In a bench shaker, the drive motor hangs between two posts of a cast base. This part joins them and lets the belt be tightened.

Millimetres from the motor's axis: x across, y toward the driven shaft, z up from the motor's mounting face.

- Motor: 42 across, 0.27 kg, hanging below z 0. Centring boss 16 across, 2 high. Four M3 threads on a 22 square.
- Posts: tops at z 0, 12 across, M4 threads at (±35, 13) with the motor in mid position.
- Belt adjustment: 2 either way along y. The belt transmits 4.5 N.
- The motor's pulley begins at z 7, above M3 heads 2.4 high.
- A bearing boss of the base begins at y 29.
- The platform's wires move with its 3 mm orbit. Their fixed end must be held at (-36, -9), running along x.
- The motor's leads leave its side toward +x and bend forward and down past (36, -12), where their middle lies 2 below z 0.
- Dry interior; 2,000 a year.

Everything this part joins lies in one plane, so it is a flat plate, cut by laser from 3 mm mild steel S235 and zinc plated. With the M3 heads on top it reaches 5.4 mm, which leaves 1.6 mm under the pulley.

The motor's boss sits in a 16.5 mm hole, and four 3.4 mm holes take its screws. At the posts are two slots, 4.5 mm wide, with 4 mm between the centres of their ends. They give the 2 mm of adjustment each way. About 5.7 mm of steel remains between a slot and the nearest edges.

The rear edge lies at y = 23. With the motor moved fully back it comes to 25, still 4 mm short of the bearing boss.

Two 4 mm holes, 10 mm apart, take a cable tie round the platform's wires, so that the orbit flexes the loop and not the ends behind it. One front corner is cut off at 45°, so that the motor's leads can bend there without rubbing on the plate.

CAD program (build123d, mm):

```python
"""Motor plate."""

from build123d import *

MOTOR_Y = -54
MOTOR_HOLES = 22
MOTOR_PLATE_T = 3
MOTOR_POSTS = [(s * 35, -41) for s in (-1, 1)]
LOOP_TIE = (-36, -9)  # on the motor plate: the fixed end of the platform's wire loop


def grid(at, pitch, count=(2, 2)):
    return [(at[0] + p.position.X, at[1] + p.position.Y) for p in GridLocations(*pitch, *count).local_locations]


def motor_plate_flat():
    posts = [(x, y - MOTOR_Y) for x, y in MOTOR_POSTS]
    with BuildSketch() as flat:
        Polygon((-43, -20), (20, -20), (43, 3), (43, 23), (-43, 23), align=None)
        fillet(flat.vertices(), 4)
        Circle(8.25, mode=Mode.SUBTRACT)
        with GridLocations(MOTOR_HOLES, MOTOR_HOLES, 2, 2):
            Circle(1.7, mode=Mode.SUBTRACT)
        with Locations(grid(LOOP_TIE, (0, 10), (1, 2))):
            Circle(2, mode=Mode.SUBTRACT)
        with Locations(posts):  # slots, to tension the belt
            SlotCenterToCenter(4, 4.5, rotation=90, mode=Mode.SUBTRACT)
    return flat.sketch


with BuildPart() as plate:
    extrude(motor_plate_flat(), amount=MOTOR_PLATE_T)

result = plate.part
```
